A light robot hand picks 20 g objects off the floor between two opposed fingers, and this is the upper one. Its datum is a fixed 2 mm pivot pin in a slot 4.4 mm wide, with 5.4 mm of room behind and around the pin; the hand's body leaves full width free only from 4.4 mm in front of it. Below the pin, 6.83 mm away, lies the axis of a right-handed worm of module 0.5 and 4.6 mm pitch diameter, along the hand, which must swing the finger 32° up from shut in 18 : 1; at 16° open, a thread stands exactly opposite the pin. When shut, the fingers meet on the worm's axis line; one finger alone may take 0.09 N m, and 35 are needed a year.

The 18 : 1 ratio means that the finger's root is part of an 18-tooth worm wheel, leaning 6.2° to suit the thread. A gap faces the worm at 16° open, where the thread stands. Only the lower half of the wheel is kept, since the finger swings just 32°.

Root and teeth form a rib 4 mm wide that runs in the slot. From 7 mm on, the finger widens to an 18 mm blade and narrows again to its tip, 27 mm from the pin, so that it holds wide things and still picks up small ones. Three ridges across its gripping face hold odd shapes, and a flat pad near the tip closes to within 0.1 mm of the middle line.

Printed resin gives teeth this fine without tooling; the pivot is reamed to 2.1 mm.

With 0.09 N m on this finger alone, one tooth takes 0.09 / 0.0045 = 20 N, or about 33 MPa. That is high for resin, so the first prints need a stall test.

The part in FreeCAD (millimetres):

```python
"""Upper finger."""

import math
import FreeCAD as App
import Part
from FreeCAD import Vector

FINGER_POSE = 16
RUNNING_HOLE = 2.1
MODULE = 0.5
BACKLASH = 0.08
CUT_TOOTH = (20, 1, 1.25, BACKLASH)  # pressure angle; addendum and dedendum in modules; thinning
FINGER_TEETH, FINGER_WORM_D, FINGER_RIB = 18, 4.6, 4

ORIGIN = Vector(0, 0, 0)
X, Y, Z = Vector(1, 0, 0), Vector(0, 1, 0), Vector(0, 0, 1)


def polar(r, angle):
    return Vector(r * math.cos(math.radians(angle)), r * math.sin(math.radians(angle)), 0)


def worm_sizes(module, d, teeth):
    """Lead angle, and the centre distance to the wheel."""
    angle = math.asin(module / d)
    return math.degrees(angle), d / 2 + module * teeth / 2 / math.cos(angle)


FINGER_HELIX, FINGER_PIVOT = worm_sizes(MODULE, FINGER_WORM_D, FINGER_TEETH)


def flank(module, teeth, pitch, form=CUT_TOOTH):
    """(radius, half the tooth's angle) from root to tip of an involute."""
    angle, addendum, dedendum, thinning = form
    base, root, tip = pitch * math.cos(math.radians(angle)), pitch - dedendum * module, pitch + addendum * module

    def involute(r):
        a = math.acos(min(base / r, 1))
        return math.tan(a) - a

    def half(r):
        return math.degrees(math.pi / 2 / teeth - thinning / 2 / pitch + involute(pitch) - involute(r))

    return [(r, half(r)) for r in (root, base, (base + tip) / 2, tip)]


def gear_outline(module, teeth, helix):
    """A spur gear's outline, with a tooth on the x axis."""
    side = flank(module, teeth, module * teeth / 2 / math.cos(math.radians(helix)))
    edges = []
    for k in range(teeth):
        up, down = ([polar(r, 360 * k / teeth + s * a) for r, a in side] for s in (-1, 1))
        following = polar(side[0][0], 360 * (k + 1) / teeth - side[0][1])
        edges += [
            Part.LineSegment(up[0], up[1]).toShape(),
            Part.Arc(up[1], up[2], up[3]).toShape(),
            Part.LineSegment(up[3], down[3]).toShape(),
            Part.Arc(down[3], down[2], down[1]).toShape(),
            Part.LineSegment(down[1], down[0]).toShape(),
            Part.LineSegment(down[0], following).toShape(),
        ]
    return Part.Wire(edges)


def helical(module, teeth, helix, width):
    """A right-handed worm wheel, half its width to each side of z = 0."""
    twist = math.degrees(width * math.sin(math.radians(helix)) / (module * teeth / 2))
    spine = Part.Wire([Part.LineSegment(ORIGIN, Vector(0, 0, width)).toShape()])
    guide = Part.makeHelix(360 / twist * width, width, module * teeth / 2)
    sweep = Part.BRepOffsetAPI.MakePipeShell(spine)
    sweep.setAuxiliarySpine(guide, False, 0)
    sweep.add(gear_outline(module, teeth, helix))
    sweep.build()
    sweep.makeSolid()
    return sweep.shape().translated(Vector(0, 0, -width / 2)).rotated(ORIGIN, Z, -twist / 2)


phase = 0.5

# worm wheel, only its lower part
root = helical(MODULE, FINGER_TEETH, FINGER_HELIX, FINGER_RIB)
root = root.rotated(ORIGIN, Z, phase * 360 / FINGER_TEETH - 90 - FINGER_POSE).rotated(ORIGIN, X, 90)
root = root.cut(Part.makeBox(12, FINGER_RIB, 6.8, Vector(-6, -FINGER_RIB / 2, -0.8)))

# finger, from its side and top outlines
ridges = [p for k in range(3) for p in ((12 + 2.2 * k, -3.2), (13.1 + 2.2 * k, -4.6))]
points = [(7, -3.2), *ridges, (18.6, -3.2), (21, -3.6), (23, -FINGER_PIVOT + 0.1), (25.5, -FINGER_PIVOT + 0.1),
          (27, -3.5), (25.5, -1), (14, 2.2), (8, 1.2), (7, 0), (7, -3.2)]
side = Part.Face(Part.makePolygon([Vector(x, -9, z) for x, z in points]))
part = side.extrude(Vector(0, 18, 0))

points = [(7, -9), (13, -8.5), (27, -3.6), (27, 3.6), (13, 8.5), (7, 9), (7, -9)]
top = Part.Face(Part.makePolygon([Vector(x, y, -8) for x, y in points]))
part = part.common(top.extrude(Vector(0, 0, 12)))

# rib, rounded about the pivot
points = [(-4.6, 0), (-4.6, -0.8), (3, -0.8), (3, -2.2), (8, -2.2), (13, 1.9), (1, 4.5)]
points = [Vector(x, -FINGER_RIB / 2, z) for x, z in points]
start, end, radius = points[-1], points[0], 4.6
chord = end - start
sagitta = radius - math.sqrt(radius ** 2 - (chord.Length / 2) ** 2)
middle = (start + end) * 0.5 + Vector(chord.z, 0, -chord.x) * (sagitta / chord.Length)
arc = Part.Arc(start, middle, end).toShape()
rib = Part.Face(Part.Wire(Part.makePolygon(points).Edges + [arc])).extrude(Vector(0, FINGER_RIB, 0))

part = part.fuse(rib).fuse(root).removeSplitter()

part = part.cut(Part.makeCylinder(RUNNING_HOLE / 2, FINGER_RIB, Vector(0, -FINGER_RIB / 2, 0), Y))
part = part.cut(Part.makeCylinder(0.75, 3.5, Vector(16.5, 0, 0.5)))
part = part.cut(Part.makeCylinder(0.75, FINGER_PIVOT - 2.6, Vector(20.5, 0, -FINGER_PIVOT)))  # dimple behind the tip's pad

result = part
Part.show(result)
```
